This shaft carries a small centrifuge rotor inside a warm vacuum chamber, in water and ethanol vapour. Heights are from the bearing plate's seat, up positive.

Two bearings, bore 10, inner rings 15.1 across, occupy −6 to 2 and −20 to −12, with a spacer on the outer rings. Above them the plate has a gland of 15 bore and 19 outside that ends at 6.5; drips must not enter it. The rotor's hub, bore 12 and 32 high, sits at 10. A 3 mm cross pin 6.5 above its underside drives it, and an M6 screw reaching down to 33 clamps it at up to 1 N m. The hub must be clamped, not the shaft.

Below, a magnetic disc of bore 10 spans −44.5 to −20.5, with a 3 mm cross pin at −27.5. A closed plate lies at −46. The magnets pull down with about 75 N and slip at about 0.7 N m. Top speed is 1,600 rpm; 400 a year.

Everything on this shaft is round and shares one axis, so it is turned from both ends in 316 stainless, which stands the vapour uncoated. The bearing seat is ground to 10 mm. Below it the shaft drops to 9.96 mm, so the disc slides on easily and the lower bearing reaches its seat freely.

A 14 mm shoulder at height 2 rests on the upper bearing's inner ring and takes the magnets' pull. It runs in the gland with 0.5 mm clearance. Above it a 20 mm collar covers the 19 mm gland, 1 mm over its top, so drips fall outside. The collar's upper face, at 10, is the rotor's seat.

The rotor's journal is 11.94 mm for an easy fit by hand, with a lead-in at the top. It ends at 40, 2 mm below the hub's top, so the clamp bears on the hub. The M6 thread is 12 mm deep. The upper pin hole is reamed to 2.98 mm to hold its pin. The bottom end stays 2.5 mm above the closed plate.

CAD program (OpenSCAD, mm):

```openscad
// Spindle.

$fn = 96;

PITCH = 1;  // M6
WELL_Z = -46;
TAPPED = 12;  // depth of blind threads
BEARING_W = 8;
SPACER_H = 6;
LIP_Z = 2;
GLAND_Z = 6.5;
CLIP_Z = LIP_Z - 2 * BEARING_W - SPACER_H;
DISC_PIN_Z = 17;
AIR_GAP = 1.5;
GLAND_GAP = 1;
DISC_Z = WELL_Z + AIR_GAP;
COLLAR_Z = GLAND_Z + GLAND_GAP;
SPINDLE_D = 12;
COLLAR_D = 20;
ROTOR_Z = 10;
SPINDLE_TOP = 40;
PIN_D = 3;
PIN_Z = ROTOR_Z + 6.5;  // a rotor that misses the pin stands 8 high, and the M6 clamping screw can't reach its thread
eps = 0.01;

// Cuts a round hole across the spindle at this height.
module punch(d, z, reach) {
    translate([0, 0, z])
        rotate([0, 90, 0])
            cylinder(d = d, h = reach, center = true);
}

// Cuts a blind tapped hole down from this height; the core hole goes three pitches deeper.
module tap(d, z, deep) {
    translate([0, 0, z - deep])
        cylinder(d = d, h = deep + eps);
    translate([0, 0, z - deep - 3 * PITCH])
        cylinder(d = d - PITCH, h = deep + 3 * PITCH + eps);
}

SPINDLE_END = DISC_Z + 1;
CENTRE_HOLE = 2.5;
SPINDLE_PIN_Z = DISC_Z + DISC_PIN_Z;

// (r, z) corners, from the centre hole up to the collar
SPINDLE_LOW = [
    [0, SPINDLE_END + CENTRE_HOLE],
    [CENTRE_HOLE * tan(30), SPINDLE_END],
    [4.4, SPINDLE_END],
    [4.98, SPINDLE_END + 0.6],
    [4.98, CLIP_Z - 0.5],
    [5, CLIP_Z],
    [5, LIP_Z],
    [7, LIP_Z],
    [7, COLLAR_Z],
    [COLLAR_D / 2, COLLAR_Z]
];

// from the collar up to the top
SPINDLE_HIGH = [
    [COLLAR_D / 2, ROTOR_Z],
    [SPINDLE_D / 2 - 0.03, ROTOR_Z],
    [SPINDLE_D / 2 - 0.03, SPINDLE_TOP - 1],
    [5, SPINDLE_TOP],
    [0, SPINDLE_TOP]
];

difference() {
    rotate_extrude()
        polygon(concat(SPINDLE_LOW, SPINDLE_HIGH));
    punch(PIN_D - 0.02, PIN_Z, 14);
    punch(PIN_D, SPINDLE_PIN_Z, 14);
    tap(6, SPINDLE_TOP, TAPPED);
}
```
